This hub joins a mower's plastic blade disc to the motor's spindle. Datum: the spindle's shoulder; distances run down from it.

Spindle: 9.98 mm across down to 8.6 mm, with one flat, 9.09 mm over it. A neck 6.2 mm across follows, and an M8 thread starts at 10.6 mm, for a lock nut 13 mm across flats.

Disc: its top face lies at 6 mm. It is 3 mm thick, with a 16.2 mm centre hole and three 4.5 mm holes at radius 14, 120° apart, the first at 60° from the flat. M4 × 8 screws come from below. The disc must come off without loosening the nut, and the nut must not press on plastic.

Surroundings: the hub turns in a 44 mm hole, and the motor's fixed case begins 0.8 mm above the shoulder.

Loads: 0.75 N m at 2,900 rpm, sudden stops against stones, and 27 N out of balance if a blade is lost. Always wet with grass juice. 10,000 a year.

Since the nut may not touch the disc, the hub has to reach down through it. A boss 16 mm across centres the disc and ends at 8.8 mm, 0.2 short of the disc's underside. The nut clamps the boss against the spindle's shoulder, metal on metal. It is 15 mm over its corners, so the disc drops off past it once the three screws are out.

Above the disc is a flange 38 mm across and 6 mm thick. It runs with 3 mm of air in the 44 mm hole. The M4 × 8 screws pass 3 mm of disc and get 5 mm of thread.

The bore is 10.02 mm with a flat at 9.14, so the flat takes stone hits and not friction alone. It also sets the disc's angle.

A stepped round with a D-shaped hole is what pressing and sintering do well, and broaching is saved. Stainless powder stands the grass juice. Only the three screw holes are drilled and tapped afterwards.

The part in build123d (millimetres):

```python
"""Disc hub. z points up, and the spindle's shoulder lies at z = 90.2."""

import math
from build123d import *

def oblong(x0, x1, y0, y1, r=0):
    return [(x1, y0, r), (x1, y1, r), (x0, y1, r), (x0, y0, r)]


def polar(r, count, first=0):
    return [(r * math.cos(a), r * math.sin(a)) for a in (math.radians(first + 360 * k / count) for k in range(count))]


WALL = 3  # thickness of the blade disc
RIB_DRAFT = math.tan(math.radians(0.6))
DISC_HUB_Z = 81.2
HUB_TOP_Z = 90.2
DISC_SCREWS = polar(14, 3, 60)


def corners(outline, z, grow):
    """Start, middle, end, centre and turn of each corner of an outline that has grown outward; z is one height, or one for each corner."""
    out, points, heights = [], [Vector(x, y) for x, y, _ in outline], z if isinstance(z, list) else [z] * len(outline)
    for k, p in enumerate(points):
        a, b = (p - points[k - 1]).normalized(), (points[(k + 1) % len(points)] - p).normalized()
        na, nb, turn = Vector(a.Y, -a.X), Vector(b.Y, -b.X), math.atan2(a.cross(b).Z, a.dot(b))
        p, side = p + (na + nb) * (grow / (1 + na.dot(nb))) + Vector(0, 0, heights[k]), math.copysign(1, turn)
        r = max(outline[k][2] + side * grow, 0.4) if outline[k][2] else 0
        start, end = p - a * (r * math.tan(abs(turn) / 2)), p + b * (r * math.tan(abs(turn) / 2))
        centre = start - na * (side * r)
        out.append((start, centre + (p - centre).normalized() * r if r else None, end, centre, turn))
    return out


def flat(outline, z=0, grow=0):
    ring, edges = corners(outline, z, grow), []
    for (start, middle, end, *_), after in zip(ring, ring[1:] + ring[:1]):
        edges += [Edge.make_three_point_arc(start, middle, end)] if middle is not None else []
        edges.append(Edge.make_line(end, after[0]))
    return Face(Wire(edges))


def slab(outline, z0, z1, at=Plane.XY, grow=0):
    return Solid.extrude(flat(outline, z0, grow), (0, 0, z1 - z0)).moved(at.location)


def rod(p, q, d, d_end=None):
    at, length = Plane(p, z_dir=Vector(q) - Vector(p)), (Vector(q) - Vector(p)).length
    return Solid.make_cone(d / 2, d_end / 2, length, at) if d_end else Solid.make_cylinder(d / 2, length, at)


def pegs(points, root, tip, d, draft=RIB_DRAFT):
    """Bosses or holes along z, d across at the tip."""
    return [rod((x, y, root), (x, y, tip), d + 2 * abs(tip - root) * draft, d if draft else None) for x, y in points]


def bores(points, z0, z1, d):
    return pegs(points, z0, z1, d, 0)


def d_hole(d, over_flat, z0, z1):
    """A round with one flat, on +x."""
    return rod((0, 0, z0), (0, 0, z1), d) - slab(oblong(over_flat - d / 2, d, -d, d), z0 - 1, z1 + 1)


def disc_hub_form():
    with BuildPart() as hub:
        add([*bores([(0, 0)], DISC_HUB_Z + WALL, HUB_TOP_Z, 38), *bores([(0, 0)], DISC_HUB_Z + 0.2, DISC_HUB_Z + WALL, 16)])
        add(d_hole(10.02, 9.14, 78, 92), mode=Mode.SUBTRACT)
    return hub.part


with BuildPart() as hub:
    add(disc_hub_form())
    add(bores(DISC_SCREWS, 80, 92, 4), mode=Mode.SUBTRACT)

result = hub.part
```
